This is the front of the base of a tabletop display box, 350 mm long outside. Heights are from the wall's lower edge, depths from its outer face, and x from mid-length.

- Side walls 9 mm thick meet both ends, with their ends cut at 45 degrees.
- The lid's rim rests 45 mm up.
- A 3 mm bottom panel lies level with the lower edge. Its front edge is 4.4 mm behind the outer face.
- A metal catch sits on the outside. Its two posts, 5 mm in diameter and 5.8 mm long, enter at x = ±11, 37.5 mm up.
- From inside, M2.5 screws with heads 5 mm wide and 2.1 mm high, on washers 8 mm wide and 0.8 mm thick, are drawn against the posts' ends.
- A flat liner covers the inner face, so nothing may stand proud there.
- The catch is pulled upward with up to 25 N.
- Wooden look, no fasteners or raw ends visible; dry rooms.
- 20,000 a year.

The wall needs a wooden face, clean corners and a firm seat for the catch. MDF with a printed, varnished grain gives the look cheaply. It is ripped to 45 x 9 mm, rebated, mitred at 45 degrees and bored. The glue faces stay bare.

The rebate is 3 mm high and 5 mm deep and runs right through. It leaves 0.4 mm of play at the panel's edge and 4 mm of wall in front of it.

The post holes are 5.1 mm, close enough to locate the catch. From inside, each has a recess 8.5 mm wide and 3 mm deep, which hides the 2.9 mm of washer and screw head. That leaves 6 mm of board round a 5.8 mm post, so the washer nips the MDF by 0.2 mm before it seats on metal.

At 25 N each post bears with 12.5 N / (5 x 5.8 mm) = 0.4 MPa, which is little for MDF. The outer edges are eased by 0.4 mm.

The model, in FreeCAD:

```python
"""Front wall."""

import FreeCAD as App
import Part
from FreeCAD import Vector

LENGTH = 350
BASE_H = 45
WALL, EASE = 9, 0.4
BOTTOM_T = 3
REBATE = 5
POST_X = 11
POST_Y = 7.5
POST_HOLE = 5.1
RECESS_D = 8.5
RECESS_DEPTH = 3
WALL_SECTION = [(0, EASE), (EASE, 0), (WALL, 0), (WALL, BASE_H), (EASE, BASE_H), (0, BASE_H - EASE)]


def prism(points, direction):
    return Part.Face(Part.makePolygon(points + points[:1])).extrude(direction)


def mitred(length, section, channel_z, channel_w, channel_depth):
    """A mitred strip with its outer face on y = 0 and a channel along its inner face."""
    plan = [
        Vector(-length / 2, 0, 0),
        Vector(length / 2, 0, 0),
        Vector(length / 2 - WALL, WALL, 0),
        Vector(-length / 2 + WALL, WALL, 0),
    ]
    mitres = prism(plan, Vector(0, 0, BASE_H))
    channel = Part.makeBox(
        length, 2 * channel_depth, channel_w, Vector(-length / 2, WALL - channel_depth, channel_z)
    )
    strip = prism([Vector(-length / 2, y, z) for y, z in section], Vector(length, 0, 0))
    return strip.common(mitres).cut(channel)


def wall(length):
    return mitred(length, WALL_SECTION, 0, BOTTOM_T, REBATE)


strip = wall(LENGTH)
z = BASE_H - POST_Y

holes = []
for x in (-POST_X, POST_X):
    start = Vector(x, WALL, z)
    holes.append(Part.makeCylinder(POST_HOLE / 2, WALL, start, Vector(0, -1, 0)))
    holes.append(Part.makeCylinder(RECESS_D / 2, RECESS_DEPTH, start, Vector(0, -1, 0)))

front = strip.cut(holes).removeSplitter()

result = front
Part.show(result)
```
